- Middle shaft of a two-stage gear in a robot's forearm drive; runs in grease.
- Distances from the rear face of the rear bearing:
  - rear bearing 10 x 22 x 6, from 0 to 6
  - driven wheel, 12 bore, 10 wide, from 7 to 17, with a 4 mm key
  - output wheel, 129 teeth, module 1, profile shift −0.3, from 21 to 33, its axis 72 away
  - front bearing 10 x 22 x 6, from 35.3 to 41.3, in a cover that is pushed on last
- The output wheel gives 69 N m at peak, in both directions.
- Backlash at the output matters.
- One per robot, 100 a year.

The centre distance settles the pinion: 2 × 72 − 129 = 15 teeth. A loose pinion that small would leave little metal over a keyway, so it is cut in one with the shaft. Its root is still 13.1 across, more than the 12 mm shaft beside it.

Fifteen teeth would be undercut at standard height. A shift of +0.3 avoids that and balances the wheel's −0.3. At peak the teeth carry 69 / 0.0645 = 1,070 N, or 89 N per mm of the wheel's width, so the steel is 16MnCr5, hobbed and case-hardened.

The pinion is 17 wide. It covers the output wheel, and its end face is the stop for the driven wheel, which is pressed on a 12.02 seat and keyed. The rear journal is ground to 10.005 for a tight inner ring. The front one is 9.99, so it slides into the cover's bearing at assembly.

The model, in FreeCAD:

```python
"""Countershaft, along Z with its front end up. The rear face of the rear bearing is at Z = 35."""

import math
import FreeCAD as App
import Part
from FreeCAD import Vector


def polar(radius, angle):
    return radius * math.cos(math.radians(angle)), radius * math.sin(math.radians(angle))


LEAD_IN = 0.5
PLAY = 0.04  # off a pilot


def pressed(d):
    """A shaft for a hole of d: 0.2% over, 0.04 at most."""
    return d + round(min(0.002 * d, 0.04), 2)


def journal(d):
    """A shaft for a bearing's inner ring, k5."""
    return d + (0.01 if d > 18 else 0.005)


COUNTER_WHEEL_WIDTH = 10
COUNTER_PINION = (1, 15, 17, 0.3, 0.035)  # module, teeth, width, shift, backlash off each tooth
SPLIT_X = 70
FIRST_STAGE_X = 41


def teeth(gear, start=0):
    """Involute teeth of 20 degrees, one of them on +X."""
    module, count, width, shift, backlash = gear
    pitch, pressure = module * count / 2, math.radians(20)
    base, tip = pitch * math.cos(pressure), module * (count / 2 + 1 + shift)
    root = tip - 2.25 * module
    thick = module * (math.pi / 2 + 2 * shift * math.tan(pressure)) - backlash

    def half(radius):
        roll = math.acos(min(1, base / radius))
        return math.degrees(thick / 2 / pitch + math.tan(pressure) - pressure - math.tan(roll) + roll)

    radii = [root, base, (base + tip) / 2, tip]
    flanks = [[Vector(*polar(r, 360 * k / count + side * half(r)), start) for r in radii]
              for k in range(count) for side in (-1, 1)]
    edges = []
    for k, (foot, low, middle, top) in enumerate(flanks):
        following = flanks[(k + 1) % len(flanks)]
        if k % 2 == 0:  # up the tooth and across its tip
            edges += [Part.makeLine(foot, low), Part.Arc(low, middle, top).toShape(), Part.makeLine(top, following[3])]
        else:  # down the tooth and on to the next one
            edges += [Part.Arc(top, middle, low).toShape(), Part.makeLine(low, foot), Part.makeLine(foot, following[0])]
    return Part.Face(Part.Wire(edges)).extrude(Vector(0, 0, width))


def stepped(outside):
    """Half a section from steps (diameter, from, to), with a lead-in at each end. A gap between two steps is a cone."""
    out = [(d / 2, z) for d, *ends in outside for z in ends]
    (r0, z0), (r1, z1) = out[0], out[-1]
    return [(0, z0), (r0 - LEAD_IN, z0), (r0, z0 + LEAD_IN), *out[1:-1],
            (r1, z1 - LEAD_IN), (r1 - LEAD_IN, z1), (0, z1)]


COUNTER_WHEEL_X = (FIRST_STAGE_X + 1, FIRST_STAGE_X + 1 + COUNTER_WHEEL_WIDTH)  # faces of the driven wheel; it runs 2.25 behind a circlip on the output wheel's shaft
COUNTER_KEY = (3.5, sum(COUNTER_WHEEL_X) / 2, 4, 8)  # floor, middle, width, length
COUNTERSHAFT = [(journal(10), FIRST_STAGE_X - 6, FIRST_STAGE_X), (pressed(12), FIRST_STAGE_X, COUNTER_WHEEL_X[1]),
                (12, COUNTER_WHEEL_X[1] + COUNTER_PINION[2], SPLIT_X), (10 - PLAY / 4, SPLIT_X, SPLIT_X + 6)]  # its tip slides into the cover's bearing


def keyway(key, end):
    """A round-ended slot, from the key's floor out to X = end."""
    floor, middle, width, length = key
    r, straight = width / 2, (length - width) / 2
    low, high = middle - straight, middle + straight
    a, b = Vector(floor, r, low), Vector(floor, r, high)
    c, d = Vector(floor, -r, high), Vector(floor, -r, low)
    wire = Part.Wire([
        Part.makeLine(a, b),
        Part.Arc(b, Vector(floor, 0, high + r), c).toShape(),
        Part.makeLine(c, d),
        Part.Arc(d, Vector(floor, 0, low - r), a).toShape(),
    ])
    return Part.Face(wire).extrude(Vector(end - floor, 0, 0))


points = [Vector(0, r, z) for r, z in stepped(COUNTERSHAFT)]
shaft = Part.Face(Part.makePolygon(points + points[:1])).revolve(Vector(0, 0, 0), Vector(0, 0, 1), 360)
shaft = shaft.fuse(teeth(COUNTER_PINION, COUNTER_WHEEL_X[1])).removeSplitter()
shaft = shaft.cut(keyway(COUNTER_KEY, 10))

result = shaft
Part.show(result)
```
